A clamp's guide rod is pulled rearward with up to 4.3 kN, and this cross plate passes that pull into the body's two walls.

Heights are from the table, widths from the centre plane. The walls are 2.66 mm thick with inner faces at 6.92. Each has a notch 2.9 mm wide, open at the top, from height 10.5 to 19.7. The base's top face is at 2.66.

The rod is 9.47 mm across with its axis at height 15; the 2 mm next to its head, inside this plate, are left unground at 9.71. Its head, 13.2 wide and 9.3 high (from height 10.1 to 19.4), sits against the plate's front face. The rod is threaded in endways and must not lift out. A cam 3 mm thick comes down on top of the rod at this very place, to height 19.4. A hardened slider comes to rest against the rear face at every opening.

The plate must never work loose. Build rate: 100,000 clamps a year, one in each.

The pull should reach the walls by the shortest way. The rod lies in a round-bottomed opening 9.9 mm wide, so its head bears on a band 1.65 mm wide at each side, right beside the wall. The ears then carry 2,150 / (9.2 × 2.66) = 88 MPa in shear.

Above the rod the opening closes to 5.8 mm. That holds the rod down and still lets the 3 mm cam reach it.

The plate is stamped from 2.66 mm case-hardening steel. The slider strikes a hard face, while the ears stay soft for staking. They fill the 2.9 mm notches and spread to 3.5 mm outside, standing 2 mm proud of the walls. Between the walls the plate has 0.15 mm of play a side, so it drops in from above. Its lower edge stays 1.3 mm clear of the base.

The part in OpenSCAD (millimetres):

```openscad
// Front plate.

$fn = 96;

SHEET = 2.66;
SIDE_PLAY = 0.15;
WALL_Y = 8.25;
WALL_TOP = 19.7;
NOTCH_W = 2.9;
NOTCH_Z = 10.5;
EAR_L = 2;
EAR_T = 3.5;
PLATE_BOTTOM = 4;
ROD_Z = 15;

WALL_IN = WALL_Y - SHEET / 2;
WALL_OUT = WALL_Y + SHEET / 2;

FRONT_CROWN = [
    [2.9, WALL_TOP, 0.3],
    [2.9, ROD_Z + 4.1, 0.3],
    [4.95, ROD_Z + 2.05, 3],
    [4.95, ROD_Z - 4.95, 4.9]
];

// The corners of a symmetric outline from those on its positive side.
function both_sides(half) = concat(
    half,
    [for (i = [len(half) - 1 : -1 : 0]) [-half[i][0], half[i][1], half[i][2]]]
);

// ear: how far the ears stand out of the walls; crown: the corners between them.
function plate_outline(ear, crown) =
    let (half = WALL_IN - SIDE_PLAY, tip = WALL_OUT + ear)
    both_sides(concat(
        [
            [half, PLATE_BOTTOM, 1.2],
            [half, NOTCH_Z, 0],
            [tip, NOTCH_Z, 1.2],
            [tip, WALL_TOP, 2]
        ],
        crown
    ));

function unit(v) = v / norm(v);

// The arc of radius r that rounds corner p between its neighbours a and b.
function rounded(a, p, b, r) =
    let (
        u = unit(a - p),
        v = unit(b - p),
        h = acos(u * v) / 2,
        centre = p + unit(u + v) * r / sin(h),
        from = p + u * r / tan(h) - centre,
        start = atan2(from[1], from[0]),
        sweep = (180 - 2 * h) * sign(cross(v, u)),
        steps = ceil($fn * abs(sweep) / 360)
    )
    [for (i = [0 : steps])
        centre + r * [cos(start + sweep * i / steps), sin(start + sweep * i / steps)]];

// A face from corners [x, y, radius].
module outline(corners) {
    n = len(corners);
    xy = [for (c = corners) [c[0], c[1]]];
    polygon([
        for (i = [0 : n - 1])
            each corners[i][2] > 0
                ? rounded(xy[(i + n - 1) % n], xy[i], xy[(i + 1) % n], corners[i][2])
                : [xy[i]]
    ]);
}

module face() {
    outline(plate_outline(EAR_L, FRONT_CROWN));
}

rotate([90, 0, 90])
    union() {
        linear_extrude(SHEET, center = true)
            face();
        for (step = [[WALL_IN, NOTCH_W], [WALL_OUT, EAR_T]])
            linear_extrude(step[1], center = true)
                difference() {
                    face();
                    square([2 * step[0], 100], center = true);
                }
    }
```
